- This rod joins an air piston to the wedge that drives a gripper's jaws. It must also keep the two from turning relative to each other.
- Datum: its lower seat in the piston, Z 0. The piston's pocket is 10 mm across and 2 mm deep.
- Upper seat: the floor of a slot in the wedge at Z 26.5; the slot is 9 mm across and 2.5 mm deep.
- An M6 screw passes through from the piston into the wedge, tightened to 8 N m.
- It slides 10 mm up in a 12 mm bronze bore (Z 12.2 to 22.5 when down) with an O-ring, and is fitted upwards through that ring, wedge end first.
- Loads at 8 bar: 1.26 kN up. If one jaw meets the work alone, its reaction acts at Z 29, 14 mm off the axis: 1.17 kN up and 1 kN outward.
- Yearly need: 600.

The screw should carry tension and the rod compression, so the rod is a hollow column with a 6.4 mm bore. At 8 N m the screw clamps with about 8 / (0.2 × 0.006) = 6.7 kN, far above the 1.26 kN working load, enough for an even grip but not for a one-sided one.

I turn it from stainless 420, mill the flats, harden it, and grind it where it runs and seats. The running diameter is 11.94 mm. A one-sided grip bends its upper flats with 1.17 × 14 − 1 × 2.5 ≈ 14 N m; 95 mm³ there give 147 MPa. The steel bears that, but at 8 N m the joint does not stay shut: inside its chamfers the upper seat has only 47 mm² and 75 mm³, so the bending pulls at its edge with 14 / 75 = 187 MPa, while the 6.7 − 1.17 = 5.5 kN of clamping left press it with 117 MPa. It gapes on one side, and the screw takes the changing load. So I ask the screw's designer for class 12.9 and 13 N m in place of the brief's 8: that clamps with 13 / (0.2 × 0.006) = 10.8 kN and leaves (10.8 − 1.17) / 47 = 205 MPa on the seat, 18 MPa more than the bending takes off. The piston's floor bears it too: round its 9 mm O-ring groove the rod stands on 32 mm², with 10.8 / 32 = 338 MPa, and its 7075-T6 yields at about 500 MPa. The rod keeps its shape.

Flats 9.97 mm across at the bottom and 8.97 mm at the top fit the two seats with 0.03 mm play and line up piston and wedge. Their inside corners have 0.5 mm radii because the steel is hard. The top end is turned down to 11 mm behind a 30 degree slope, so that the edges of its flats pass the O-ring without cutting it.

The model, in CadQuery:

```python
"""Rod."""

import cadquery as cq
from math import radians, tan

LEAD_IN = 0.3  # 45 degree chamfer where two pieces are put together
SEAL_LEAD, SEAL_ANGLE = 0.5, 30  # radial size and angle of a chamfer that a seal passes
SEAL_LEAD_H = SEAL_LEAD / tan(radians(SEAL_ANGLE))
ROOT_R = 0.5  # inside corners of hardened pieces
AXIS_Z = 52
STROKE = 10
PISTON_Z = 9
PISTON_H = 10
HUB_H = 1
ROD_D, ROD_PLAY = 12, 0.06  # off the rod; pressing the guide in takes 0.025
PISTON_FLATS, PISTON_SEAT, WEDGE_FLATS, WEDGE_SEAT = 10, 2, 9, 2.5  # flats at both ends of the rod clock the piston to the wedge
FLATS_PLAY, FLATS_ROOM = 0.03, 0.3  # across the flats, and their length beyond the seat
BOLT_HOLE = 6.4
WEDGE_H = 10
WEDGE_DROP = (WEDGE_H + STROKE) / 2  # its underside below the jaw axis, when closed
WEDGE_Z = AXIS_Z - WEDGE_DROP
ROD_Z = PISTON_Z + PISTON_H + HUB_H - PISTON_SEAT
ROD_L = WEDGE_Z + WEDGE_SEAT - ROD_Z
SIDES = (-1, 1)

# Hollow, clamped between piston and wedge by the bolt; the upper end is turned down to pass the rod seal
r, neck, neck_z = (ROD_D - ROD_PLAY) / 2, ROD_D / 2 - SEAL_LEAD, ROD_L - WEDGE_SEAT - FLATS_ROOM
rod = (
    cq.Workplane("XZ")
    .polyline([(BOLT_HOLE / 2, 0), (r - LEAD_IN, 0), (r, LEAD_IN), (r, neck_z - SEAL_LEAD_H), (neck, neck_z),
               (neck, ROD_L), (BOLT_HOLE / 2, ROD_L)])
    .close()
    .revolve(360, (0, 0), (0, 1))
)
for z, across, seat in ((0, PISTON_FLATS, PISTON_SEAT), (ROD_L, WEDGE_FLATS, WEDGE_SEAT)):
    flats = (
        cq.Workplane("XZ")
        .pushPoints([(side * (across - FLATS_PLAY + ROD_D) / 2, z) for side in SIDES])
        .rect(ROD_D, 2 * (seat + FLATS_ROOM))
        .extrude(ROD_D, both=True)
        .edges("|Y")
        .fillet(ROOT_R)
    )
    rod = rod.cut(flats)
chamfers = (
    cq.Workplane("XZ")
    .pushPoints([(side * (WEDGE_FLATS - FLATS_PLAY) / 2, ROD_L) for side in SIDES])
    .polygon(4, 2 * ROOT_R)
    .extrude(ROD_D, both=True)
)
rod = rod.cut(chamfers)

result = rod
```
